Above the glazed door of an indoor arcade cabinet, this piece closes the front and carries a lit sign; 500 are needed a year. It fits between two posts 660 mm apart and, measured up from its lower edge, ends below a deck rim at 217 mm, with the posts drilled for 4.2 mm tapping screws 19 mm behind the front face at heights of 92 and 177 mm. The sign is a 614 by 148 by 3 mm acrylic panel, glued on from behind with a 10 mm margin all round and its middle at 118 mm, and it is lit by a 7 mm thick lamp bar above it, whose 2.9 mm tapping screws lie at 230 mm each side of the middle and 17 mm behind the face.

The header carries only a sign and a lamp, so 1 mm DC01 is enough once its edges are folded. I make it a shallow pan, 659 by 216.5 mm, with 28 mm flanges on all four sides, then powder coat it. A pan of the full 660 by 217 mm has no room to go in: it is exactly as wide as the gap between the posts and touches the deck rim, and some 0.08 mm of powder on each face makes it about 660.16 mm wide. So I take 0.5 mm off each side and off the top, which leaves about 0.4 mm at each after coating for folding error.

The side flanges take the screws out of sight, in 5 mm holes that allow some setting, and the screws draw them the last 0.4 mm to the posts. The top flange holds the lamp bar from two 2.3 mm pilots. The lower flange stiffens the strip under the sign.

Taking the 10 mm glue margin off the sign leaves a window of 594 by 128 mm, with 12 mm corner radii. That leaves 32.5 mm of sheet at each end, 34.5 mm above and 54 mm below. The corners are notched by 2.5 mm so the flanges fold without meeting, and no corner is welded.

The model, in build123d:

```python
"""Front header."""

import math
from build123d import *

WIDTH = 760
TOP = 1880
POST = 50
FRONT_SPAN = WIDTH - 2 * POST
TRAY_RIM = 20
CLEAR4 = 4.5
PANEL_T, PANEL_FLANGE, PANEL_SCREW = 1, 28, 19
WINDOW_TOP = 1643
HEADER_TOP = TOP - TRAY_RIM
HEADER_PLAY = 0.5  # at each side and at the top, for powder coat and folding error
HEADER_H = HEADER_TOP - WINDOW_TOP - HEADER_PLAY
HEADER_SCREWS = (1735, 1820)
SIGN_Z = 1761
SIGN_H = 128
SIGN_R = 12
SIGN_FRONT = 594
LAMP_SCREWS, LAMP_IN = (-230, 230), 17  # the lamp bar's screws in the top flange: places along x, and distance behind the face
X, Y, Z = Vector(1, 0, 0), Vector(0, 1, 0), Vector(0, 0, 1)
CUT = Mode.SUBTRACT


def across(axis, at):
    """The sketch plane square to an axis. Its coordinates are X: (y, z), Y: (x, z), Z: (x, y)."""
    return {"X": Plane.YZ.offset(at), "Y": Plane.XZ.offset(-at), "Z": Plane.XY.offset(at)}[axis]


def prism(sketch, axis, start, end, mode=Mode.ADD):
    """Extrudes a sketch along an axis, from start to end."""
    extrude(across(axis, start) * sketch, amount=end - start, dir={"X": X, "Y": Y, "Z": Z}[axis], mode=mode)


def discs(spots, d):
    with BuildSketch() as sketch:
        with Locations(*spots):
            Circle(d / 2)
    return sketch.sketch


def pads(spots, w, h, r=0):
    with BuildSketch() as sketch:
        with Locations(*spots):
            RectangleRounded(w, h, min(r, 0.499 * min(w, h))) if r else Rectangle(w, h)
    return sketch.sketch


def holes(axis, spots, d, start, end):
    prism(discs(spots, d), axis, start, end, CUT)


def bent(points, t, radii=None):
    """The section of a bent strip. The points are the corners of one face, and the metal lies to their left."""
    p = [Vector(*q) for q in points]
    ways = [(b - a).normalized() for a, b in zip(p, p[1:])]
    left = [Z.cross(w) for w in ways]
    edges, ends = [], []
    for depth in (0, t):
        here = first = p[0] + left[0] * depth
        for k, r in enumerate(radii or [t] * (len(p) - 2)):
            turn = math.copysign(1, ways[k].cross(ways[k + 1]).Z)
            face_r = r + t if turn > 0 else r
            centre = p[k + 1] + (left[k] + left[k + 1]) * (turn * face_r / (1 + ways[k].dot(ways[k + 1])))
            arc = [centre - n.normalized() * (turn * face_r - depth) for n in (left[k], left[k] + left[k + 1], left[k + 1])]
            edges += [Edge.make_line(here, arc[0]), Edge.make_three_point_arc(*arc)]
            here = arc[2]
        last = p[-1] + left[-1] * depth
        edges.append(Edge.make_line(here, last))
        ends.append((first, last))
    return Face(Wire([*edges, *(Edge.make_line(a, b) for a, b in zip(*ends))]))


def fold(axis, points, t, start, end, radii=None):
    """A bent strip, with its bends along the axis. The inside radius is one thickness unless given."""
    prism(bent(points, t, radii), axis, start, end)


def pan(x0, x1, height, t, left, right, bottom, top):
    """A panel with its face on y = 0 and flanges of the given depths behind it (0: none). Corners are notched."""
    zone = 2 * t + 0.5
    fold("Z", [(x0, left)] * bool(left) + [(x0, 0), (x1, 0)] + [(x1, right)] * bool(right), t, zone * bool(bottom), height - zone * bool(top))
    fold("X", [(top, height)] * bool(top) + [(0, height), (0, 0)] + [(bottom, 0)] * bool(bottom), t, x0 + zone * bool(left), x1 - zone * bool(right))


def flange_holes(span, heights, foot):
    holes("X", [(PANEL_SCREW, z - foot) for z in heights], CLEAR4 + 0.5, -span / 2, span / 2)


def header_holes(span, sign):
    prism(pads([(0, SIGN_Z - WINDOW_TOP)], sign, SIGN_H, SIGN_R), "Y", 0, PANEL_T, CUT)
    flange_holes(span, HEADER_SCREWS, WINDOW_TOP)
    holes("Z", [(x, LAMP_IN) for x in LAMP_SCREWS], 2.3, HEADER_H - PANEL_T, HEADER_H)


with BuildPart() as part:
    pan(HEADER_PLAY - FRONT_SPAN / 2, FRONT_SPAN / 2 - HEADER_PLAY, HEADER_H, PANEL_T, *[PANEL_FLANGE] * 4)
    header_holes(FRONT_SPAN, SIGN_FRONT)

result = part.part
```
